- Task: house a flat cable that winds like a clock spring across a robot joint turning 340°, and hold the joint's home switch.
- Datum: the joint's axis, z 0 at the gear's mounting face; mm.
- Fixed gear neck: 54 across, top at z 18. Screw heads round it reach z 10 and radius 35.
- Turning hub: 50 across from z 19 up. Its brim, 115 across, has its underside at z 42.
- Cable: cores bonded side by side, 20 wide, 1.6 thick, 722 long. It rises at x 39, y −39; its inner end is tied to the hub.
- Switch: M5 × 0.5, 22 long, pointing up at x −53.5, y 0. A magnet passes in the brim.
- Free radius: 60.
- Below open wafers: the rubbing cable must shed little.
- 20 a year.

The tray is a round trough between neck and brim, so I turn it from 6061-T6 and coat it with PTFE, on which the cable slides. The neck's bore and both threads are masked: a coat of 0.025 mm would use up the bore's 0.05 mm of play and jam the switch's fine thread.

Its room is 92 mm across. Wound tight on the hub, the cable makes 4.1 turns, from πN(50 + 1.6N) = 722. Out at the wall it makes 2.6, from πN(92 − 1.6N) = 722. The difference is about 520°, against the 340 needed.

A step inside rests on the neck, and an M3 set screw holds the collar, which starts 1 mm above the screw heads. The floor reaches to 0.5 mm from the hub and the rim to 1 mm under the brim, so the cable can't climb out.

The cable enters by a tangential gate 8 mm wide and is tied through two 3 mm holes in the wall. These are 8 mm apart, so the tie passes through slits between the cable's cores. Cut plain, the gate would leave a sharp edge of about 40° on the room's wall, where the outer turns would scrape and shed. So I round both upright edges where the gate meets the room to 1 mm, before the tray is coated. The rim widens to 115 mm and is 6 mm thick, to take the switch's thread.

CAD program (build123d, mm):

```python
"""Lead tray. It sits on the turn reducer's neck, over its screw heads, and carries the home switch in its rim."""

from build123d import *

RIGHT, LEFT, BACK, FRONT, UP, DOWN = (1, 0, 0), (-1, 0, 0), (0, 1, 0), (0, -1, 0), (0, 0, 1), (0, 0, -1)
ADD, CUT = Mode.ADD, Mode.SUBTRACT
LEAD_IN = 0.5  # the usual chamfer
SLIP = 0.05


def spot(x, y, z, way=UP, turn=0):
    tilt = {UP: (0, 0, 0), DOWN: (180, 0, 0), RIGHT: (0, 90, 0), LEFT: (0, -90, 0), FRONT: (90, 0, 0), BACK: (-90, 0, 0)}
    return Location((x, y, z), tilt[way]) * Rot(0, 0, turn)


def pair(half, middle=0):
    return (middle - half, middle + half)


def grid(xs, ys, zs, way=UP, turn=0):
    xs, ys, zs = (v if isinstance(v, (tuple, list)) else [v] for v in (xs, ys, zs))
    return [spot(x, y, z, way, turn) for x in xs for y in ys for z in zs]


def radial(across, count, z, start=0):
    return [Rot(0, 0, start + 360 * k / count) * spot(across / 2, 0, z, RIGHT) for k in range(count)]


def sunk(places, depth):
    return [place * Pos(0, 0, -depth) for place in places]


def behind(places, depth):
    """The same axes, looking out of the far face of a wall of that depth."""
    return [place * spot(0, 0, -depth, DOWN) for place in places]


def within(frames, places):
    return [frame * place for frame in (frames if isinstance(frames, list) else [frames]) for place in places]


PLATFORM_WAY = spot(39, -39, 0)
REDUCER_OUT = 19
COLUMN_HUB_D = 50
COLUMN_HUB_H = 26
LEAD_ROOF_T = 3
LEAD_TRAY_D, LEAD_ROOM_D, LEAD_COLLAR_D, LEAD_GATE, REDUCER_NECK = 97, 92, 72, 8, 54
LEAD_GATE_R = 1  # the outer turns rub on the gate's edges
LEAD_RIM_D, LEAD_RIM_T, TURN_HOME_R = 115, 6, 53.5
LEAD_TRAY_Z = (11, 16, REDUCER_OUT + 0.5, REDUCER_OUT + COLUMN_HUB_H - LEAD_ROOF_T - 1)  # collar, underside, floor, rim
LEAD_TRAY_SCREW = radial(LEAD_COLLAR_D, 1, sum(LEAD_TRAY_Z[:2]) / 2, start=-90)
RIBBON_Z, RIBBON_TIE_D = 29, 3
TRAY_TIE = spot(LEAD_ROOM_D / 2, 0, RIBBON_Z, LEFT, 90)
TRAY_TIE_HOLES = behind(within(TRAY_TIE, grid(0, pair(4), 0)), (LEAD_TRAY_D - LEAD_ROOM_D) / 2)
HOME_THREAD = 5
TURN_HOME = spot(-TURN_HOME_R, 0, 0, UP, 90)
HANGING = (Align.CENTER, Align.CENTER, Align.MAX)


def drill(places, across, depth):
    with Locations(*places):
        Cylinder(across / 2, depth, align=HANGING, mode=CUT)


def turned(*profile, mode=ADD, arc=360):
    """The outline (radius, z), revolved about z. A third size chamfers that corner."""
    with BuildSketch(Plane.XZ) as section:
        Polygon(*[corner[:2] for corner in profile], align=None)
        for r, z, size in [corner for corner in profile if corner[2:] > (0,)]:
            chamfer(section.vertices().sort_by_distance((r, z))[0], size)
    revolve(section.sketch, Axis.Z, arc, mode=mode)


(collar, under, floor, rim), neck, bore = LEAD_TRAY_Z, (REDUCER_NECK + SLIP) / 2, COLUMN_HUB_D / 2 + 0.5
with BuildPart() as tray:
    turned((neck, collar, LEAD_IN), (LEAD_COLLAR_D / 2, collar, LEAD_IN), (LEAD_COLLAR_D / 2, under), (LEAD_TRAY_D / 2, under, LEAD_IN),
           (LEAD_TRAY_D / 2, rim - LEAD_RIM_T), (LEAD_RIM_D / 2, rim - LEAD_RIM_T, LEAD_IN), (LEAD_RIM_D / 2, rim, LEAD_IN),
           (LEAD_ROOM_D / 2, rim, LEAD_IN), (LEAD_ROOM_D / 2, floor), (bore, floor), (bore, REDUCER_OUT - 1), (neck, REDUCER_OUT - 1))
    with BuildSketch(Plane.XY.offset(floor)) as room:
        Circle(LEAD_ROOM_D / 2)
        with Locations((PLATFORM_WAY.position.X, -LEAD_TRAY_D / 2)):
            Rectangle(LEAD_GATE, LEAD_TRAY_D)  # the ribbon comes in here
        fillet(room.vertices().sort_by(Axis.Y)[2:4], LEAD_GATE_R)  # where the gate meets the room
    extrude(room.sketch, rim - floor, dir=UP, mode=CUT)
    drill(sunk([TURN_HOME], -rim), HOME_THREAD, LEAD_RIM_T)
    drill(sunk(LEAD_TRAY_SCREW, -1), 3, 12)  # M3
    drill(TRAY_TIE_HOLES, RIBBON_TIE_D, LEAD_TRAY_D - LEAD_ROOM_D)

result = tray.part
```
